The last gear and shaft of a model-truck servo delivers 0.34 N m at stall and takes up to 24 N sideways from the steering link, outdoors, in 100,000 servos a year. With Z from the servo's underside, it runs in a 6 mm bearing at Z 25.7 to 28.2 and a 2.5 mm bush at Z 16.2 to 18.2, meshes 7.2 mm away with a 14-tooth pinion (module 0.3, shift +0.3, Z 23.1 to 25.6), passes two wheels on that same axis, 10.64 mm across at Z 18.4 to 19 and 10.4 mm at Z 21.7 to 23.1, and turns a potentiometer by a 2 mm D slot, its sprung flat 0.51 mm from the axis, at Z 12.75 to 15.25. Levers with the usual 25-tooth socket, 5.9 mm across, seat on its end at Z 33.5 with an M2.5 screw, and two blocks on the deck, standing to Z 21.1 and 2.8 mm either side of the axis, must end its travel at ±95°.

Teeth, shaft, spline and stop are one piece, so no press joint can slip at stall. At this volume it is metal injection moulded. Stainless 420 hardens to 50 HRC throughout, which the teeth need at about 1,550 MPa of contact pressure, and it resists rust where the spline stands outside the case.

The 7.2 mm centres at module 0.3 give 34 teeth. Their face is 2.1 mm, inside the pinion's length. Below the wheel the shank narrows to 3.2 mm, because the tips of the two neighbouring wheels pass 1.88 mm (the lower) and 2.0 mm from the axis. That leaves 0.28 mm at the lower one.

The stop lug is 1.2 mm thick, reaches 4.5 mm out and is joined to the shank along its height. It hangs to Z 18.8, so it meets the blocks over 2.3 mm.

Both journals are ground after hardening. The spline stays below 6 mm so that the bearing slides over it. The lower stub has a flat with a ramp, which turns the potentiometer into line as it is pushed on.

The part in build123d (millimetres):

```python
"""Output gear."""

from math import acos, cos, degrees, pi, radians, sin, tan
from typing import NamedTuple
from build123d import *

class Gear(NamedTuple):
    """Involute spur teeth; thinning comes off their thickness, bottom and top are the heights of their faces in the case."""

    module: float
    teeth: int
    shift: float
    thinning: float
    bottom: float
    top: float
    addendum: float = 1

    @property
    def pitch_r(self):
        return self.module * self.teeth / 2

    @property
    def tip_r(self):
        return self.pitch_r + self.module * (self.addendum + self.shift)

    @property
    def root_r(self):
        return self.tip_r - 2.25 * self.module

    @property
    def face(self):
        return self.top - self.bottom


DRAFT = 0.5
PLAY = 0.05  # the shank's radius grows by this up to the wheel
HOOD_Z = 28.8
RING_H = 0.4
PRESSURE_ANGLE = 20
OUTPUT_WHEEL = Gear(0.3, 34, -0.3, 0.025, 23.45, 25.55)
OUTPUT_FLOAT = 0.15
SPLINE_TEETH, SPLINE_D, SPLINE_ROOT, SPLINE_LAND = 25, 5.9, 5.3, 0.12
SPLINE_TOP, SPLINE_NOSE = 33.5, (0.45, 0.7)  # its rounded end: across, along
CENTRE_THREAD, CENTRE_PITCH, CENTRE_SINK = 2.5, 0.45, 3
CENTRE_DEPTH, CENTRE_CORED = 4.5, 6
BEARING_BORE = 6
BEARING_W = 2.5
BEARING_Z = 25.7
COLLAR_D = 7
SHANK_D = 3.2
JOURNAL_PRESS = 0.004
BUSH_BORE = 2.5
BUSH_L = 2
BUSH_PLAY = 0.03
STUB_D, STUB_FLAT, STUB_LEAD, STUB_Z, STUB_FLAT_TOP = 2, 0.6, 0.3, 13, 15.7  # turns the potentiometer
LUG_T, LUG_R, LUG_Z = 1.2, 4.5, 18.8  # stop lug, moulded on in place of a pressed pin
DECK_TOP = 18.2
FROM_TOP = (Align.CENTER, Align.CENTER, Align.MAX)
FROM_LEFT = (Align.MIN, Align.CENTER)
RING_Z = HOOD_Z + RING_H
FOOT_Z, SHANK_Z = DECK_TOP - BUSH_L - 0.25, DECK_TOP + OUTPUT_FLOAT


def level(z):
    return Plane.XY.offset(z)


def polar(r, angle):
    return r * cos(angle), r * sin(angle)


def gear_outline(gear):
    """Involute teeth with fully rounded roots, the first on +X."""
    alpha, step = radians(PRESSURE_ANGLE), 2 * pi / gear.teeth
    base_r = gear.pitch_r * cos(alpha)
    thickness = gear.module * (pi / 2 + 2 * gear.shift * tan(alpha)) - gear.thinning
    involute = lambda a: tan(a) - a
    pressure = lambda r: acos(min(base_r / r, 1))
    half = lambda r: thickness / (2 * gear.pitch_r) + involute(alpha) - involute(pressure(r))
    # One arc joins two neighbouring flanks and touches the root circle
    low_r = gear.root_r + 0.4 * gear.module
    gap = step / 2 - half(low_r)
    foot_r = gear.root_r + low_r * gap * tan(pi / 4 - (gap + pressure(low_r)) / 2)
    radii = [foot_r + (gear.tip_r - foot_r) * k / 4 for k in range(5)]
    with BuildLine(mode=Mode.PRIVATE) as tooth:
        for side in (-1, 1):
            Spline(*[polar(r, side * half(r)) for r in radii])
        ThreePointArc(*[polar(gear.tip_r, side * half(gear.tip_r)) for side in (-1, 0, 1)])
        ThreePointArc(polar(foot_r, half(foot_r)), polar(gear.root_r, step / 2), polar(foot_r, step - half(foot_r)))
    with BuildSketch() as outline:
        make_face([edge.rotate(Axis.Z, degrees(k * step)) for k in range(gear.teeth) for edge in tooth.edges()])
    return outline.sketch


def spline_points(play=0):
    """Corners of the 25T serration, the first tooth on +X; play widens it for the socket."""
    step = 2 * pi / SPLINE_TEETH
    tip_r, root_r = SPLINE_D / 2 + play, SPLINE_ROOT / 2 + play
    tip, root = SPLINE_LAND / SPLINE_D, SPLINE_LAND / SPLINE_ROOT
    tooth = [(root_r, root - step / 2), (tip_r, -tip), (tip_r, tip), (root_r, step / 2 - root)]
    return [polar(r, k * step + a) for k in range(SPLINE_TEETH) for r, a in tooth]


def drafted(outline, z0, z1, angle=DRAFT):
    """The outline, extruded from height z0 to z1; its sides lean in by the angle as they go."""
    plane = Plane((0, 0, z0), z_dir=(0, 0, z1 - z0))
    with BuildPart() as body:
        with BuildSketch(level(z0)):
            add(outline)
        extrude(amount=z1 - z0)
    sides = lambda solid: [f for f in solid.faces() if abs(f.normal_at().Z) < 0.01]
    return [solid.draft(sides(solid), plane, angle) for solid in body.solids()]


def revolved(profile):
    """A turned body from its (radius, z) corners."""
    with BuildPart() as body:
        with BuildSketch(Plane.XZ):
            Polygon(*profile, align=None)
        revolve(axis=Axis.Z)
    return body.part


def lead_in(d, z, way, size=0.15):
    """Cone for the mouth, at height z, of a hole that runs up (way 1) or down (way -1)."""
    return revolved([(0, z), (d / 2 + size, z), (d / 2 - size, z + 2 * way * size), (0, z + 2 * way * size)])


def toothed(gear, turn=0, base=0):
    """The teeth at their height over base."""
    with BuildPart() as teeth:
        with BuildSketch(level(gear.bottom - base)):
            add(gear_outline(gear), rotation=turn)
        extrude(amount=gear.face)
    return teeth.part


def output_body(stock=0):
    """The output gear without its holes; stock is left on the two journals. z as in the case."""
    stub_r, foot_r, journal_r = STUB_D / 2, (BUSH_BORE - BUSH_PLAY) / 2 + stock, (BEARING_BORE + JOURNAL_PRESS) / 2 + stock
    spline_r, journal_top, (across, along) = SPLINE_D / 2, BEARING_Z + BEARING_W, SPLINE_NOSE
    with BuildPart() as spline:
        with BuildSketch(level(RING_Z)):
            Polygon(*spline_points(), align=None)
        extrude(amount=SPLINE_TOP - RING_Z)
        with BuildSketch(Plane.XZ):
            with BuildLine():
                nose = RadiusArc((spline_r - across, SPLINE_TOP), (spline_r + 0.02, SPLINE_TOP - along), along + across)
                Polyline(nose @ 1, (SPLINE_D, SPLINE_TOP), nose @ 0)
            make_face()
        revolve(axis=Axis.Z, mode=Mode.SUBTRACT)
    with BuildSketch() as lug:
        RectangleRounded(LUG_R, LUG_T, 0.2, align=FROM_LEFT)
    with BuildPart() as body:
        # Potentiometer stub, lower journal, shank, collar and bearing journal
        add(revolved([
            (0, STUB_Z), (stub_r - STUB_LEAD, STUB_Z), (stub_r, STUB_Z + STUB_LEAD), (stub_r, FOOT_Z),
            (foot_r - 0.15, FOOT_Z), (foot_r, FOOT_Z + 0.15), (foot_r, SHANK_Z),
            (SHANK_D / 2, SHANK_Z), (SHANK_D / 2 + PLAY, OUTPUT_WHEEL.bottom),
            (COLLAR_D / 2, OUTPUT_WHEEL.bottom), (COLLAR_D / 2, BEARING_Z),
            (journal_r, BEARING_Z), (journal_r, journal_top), (spline_r + 0.01, journal_top + 0.3), (spline_r + 0.01, RING_Z), (0, RING_Z),
        ]))
        # The stub's flat, with a ramp that turns the potentiometer's rotor into line
        with BuildSketch(Plane.XZ):
            Polygon((STUB_FLAT - STUB_LEAD, STUB_Z), (STUB_D, STUB_Z), (STUB_D, STUB_FLAT_TOP), (STUB_FLAT, STUB_FLAT_TOP), (STUB_FLAT, STUB_Z + 2 * STUB_LEAD), align=None)
        extrude(amount=STUB_D, both=True, mode=Mode.SUBTRACT)
        add(toothed(OUTPUT_WHEEL))
        add(drafted(lug.sketch, OUTPUT_WHEEL.bottom, LUG_Z))
        add(spline.part)
    return body.part


core_r, thread_r = (CENTRE_THREAD - CENTRE_PITCH) / 2, CENTRE_THREAD / 2
with BuildPart() as gear:
    add(output_body())
    # M2.5 for the arm screw
    with Locations((0, 0, SPLINE_TOP)):
        Cylinder(core_r, CENTRE_CORED, align=FROM_TOP, mode=Mode.SUBTRACT)
        Cylinder(thread_r, CENTRE_DEPTH, align=FROM_TOP, mode=Mode.SUBTRACT)
    add(lead_in(CENTRE_THREAD, SPLINE_TOP, -1, CENTRE_SINK / 2 - thread_r), mode=Mode.SUBTRACT)

result = gear.part
```
